- Fills the space between a camera's front glass and the head's outer ring, and turns with the lens. 20,000 a year.
- Datum: the lens barrel's front face on the optical axis, forward positive.
- The barrel is 46 mm in diameter. Its front glass is 40.8 mm across and bulges to +5.2 mm.
- Round it stands a still ring, 62.4 mm in the bore, whose front edge lies at +8.2 mm. The barrel rolls 135° each way inside it.
- Another still ring, 51.2 mm in the bore, ends at -4.1 mm.
- It must never touch either ring, should sit behind the outer ring's edge so that hands meet that first, and must not show one broad shiny band round the lens.
- Sun, -10 to 40 °C.

It carries no load but its own, and the face is all detail, so it is moulded in black PC with the detail turned into the tool.

It is bonded on the barrel. A 3 mm skirt slides over the 46 mm diameter and centres it, and a lip on the barrel's front face sets its depth. The lip's opening is 41.2 mm, 0.2 mm clear of the glass all round.

From there the face rises as a cone to a rim 59.4 mm across at +7.0 mm. That leaves 1.5 mm to the still ring, room for the lens to roll slightly out of true, and keeps the rim 1.2 mm behind the ring's edge. The skirt ends at -3 mm, short of the rear ring.

Thirteen steps, about 0.35 mm wide and 0.33 mm deep, break a reflection into fine lines. Inside them the face drops 0.5 mm to a ring without steps, 3.9 mm wide. In plain black PC it would itself shine as one band, so the tool is spark-eroded matt there, to about Ra 2.2 µm, from 41.2 to 49.0 mm across. That face lies only 13° off square to the tool's draw, so the texture comes away without dragging. The gate is on the outer rim, in the ring's shadow.

The part in CadQuery (millimetres):

```python
"""Bezel. z runs forward along the optical axis; the barrel's front face, the brief's datum, lies at z = 39.3."""

import cadquery as cq

BEZEL_RIM, BEZEL_KNEE, BEZEL_LIP, BEZEL_GROOVES = (29.7, 46.3), (24.7, 42), (20.6, 40.6), 13
BEZEL_STEP = 0.5  # down from the grooves to the ring that is spark-eroded matt in the tool
BARREL_R = 23
BARREL_FRONT = 39.3
GLUE = 0.04

(rim_r, rim_z), (knee_r, knee_z), (lip_r, lip_z), seat = BEZEL_RIM, BEZEL_KNEE, BEZEL_LIP, BARREL_FRONT
run, fall = (rim_r - 0.5 - knee_r) / BEZEL_GROOVES, (rim_z - knee_z) / BEZEL_GROOVES
steps = [p for k in range(BEZEL_GROOVES) for p in ((rim_r - 0.5 - k * run, rim_z - k * fall), (rim_r - 0.55 - k * run, rim_z - (k + 1) * fall))]
bezel = (
    cq.Workplane("XZ")
    .polyline([
        (rim_r, rim_z), *steps, (knee_r, knee_z), (knee_r - 0.2, knee_z - BEZEL_STEP), (lip_r, lip_z), (lip_r, seat),
        (BARREL_R + GLUE, seat), (BARREL_R + 0.1, seat - 3), (BARREL_R + 1.2, seat - 3),
        (BARREL_R + 1.4, knee_z - 2), (rim_r, rim_z - 1.8),
    ])
    .close()
    .revolve(360, (0, 0, 0), (0, 1, 0))
)

result = bezel
```
